A service cover closes the lower rear of a benchtop cabinet, an opening 482 mm wide and 161 high. It comes off to reach a breaker, contactors and a pump motor, so nothing may be fixed to it. From the middle of the opening's lower edge, seen from inside, the frame has M3 nuts at ±60 and ±180 mm across, 7.5 and 155.5 up. A safety switch's plunger at (-15, 132) must be pressed in by the fitted cover. The motor's fan, 115 mm across, draws its air from outside about an axis at (-150, 79.5), and the warm switchgear stands behind (110, 80). The cover must be earthed by its screws. Yearly need is 200; the shop has no press tools and can't tumble anything over 300 mm.

Since it is lifted off by hand and carries nothing, I make it a flat sheet of 5052 aluminium, 1.5 mm thick and about 0.3 kg. A laser cuts it to 0.4 mm inside the opening all round.

Four groups of twelve slots, 44 x 4 mm, let the air through. Two lie one above the other at -150 mm, across the fan, and two at 110 mm, behind the switchgear. Together they open about 8,300 mm2. The field between the groups, from -98 to 58 mm, stays blank, so the switch's plunger meets solid metal.

Eight 3.4 mm holes take the screws. The paint is masked at their seats, which earths the cover without a wire that would have to be unplugged. The edges are brushed to a break of 0.3 mm, as 481 mm is too long for the tumbler.

The model, in CadQuery:

```python
"""Rear cover. Its inner face lies on z = 0. Nothing is fixed to it: it comes off for breaker, contactors and motor.
Seen from inside, x runs to the right from the opening's middle, and y upward from the bench, 39 mm below the opening's lower edge."""

import cadquery as cq

WIDTH = 520
FOOT_H = 20
PAN = 19
SHEET = 1.5
EDGE_BREAK = 0.3  # round the outline and the slots, on both faces
TRAY_TOP = FOOT_H + PAN
OPENING = WIDTH / 2 - PAN  # half of the 19 inch opening
PANEL_GAP = 0.4
EDGE_LINE, MID_LINE = 7.5, 5.5  # the screws' distances from the opening's lower edge, and from its upper edge
REAR_SCREWS_Y, REAR_SEAM = (-180, -60, 60, 180), 200
REAR_COVER_SCREWS = [(y, z) for y in REAR_SCREWS_Y for z in (TRAY_TOP + EDGE_LINE, REAR_SEAM - MID_LINE)]
VENT_SLOT, VENT_PITCH, VENT_COUNT = (44, 4), 9, 12
COVER_VENTS = [(y, z) for y in (-150, 110) for z in (94, 148)]
CLEAR = {3: 3.4, 4: 4.5, 5: 5.5, 6: 6.6}


def vents(places):
    """Rows of upright slots, each row centred on its place."""
    slots = [(x + (i - (VENT_COUNT - 1) / 2) * VENT_PITCH, y) for x, y in places for i in range(VENT_COUNT)]
    return cq.Workplane("XY").pushPoints(slots).slot2D(*VENT_SLOT, angle=90).extrude(-SHEET)


panel = (
    cq.Workplane("XY")
    .center(0, (TRAY_TOP + REAR_SEAM) / 2)
    .rect(2 * (OPENING - PANEL_GAP), REAR_SEAM - TRAY_TOP - 2 * PANEL_GAP)
    .extrude(-SHEET)
    .edges("|Z")
    .fillet(1)
)
panel = panel.cut(vents(COVER_VENTS)).faces("|Z").edges().chamfer(EDGE_BREAK)

screw_holes = cq.Workplane("XY").pushPoints(REAR_COVER_SCREWS).circle(CLEAR[3] / 2).extrude(-SHEET)

result = panel.cut(screw_holes)
```
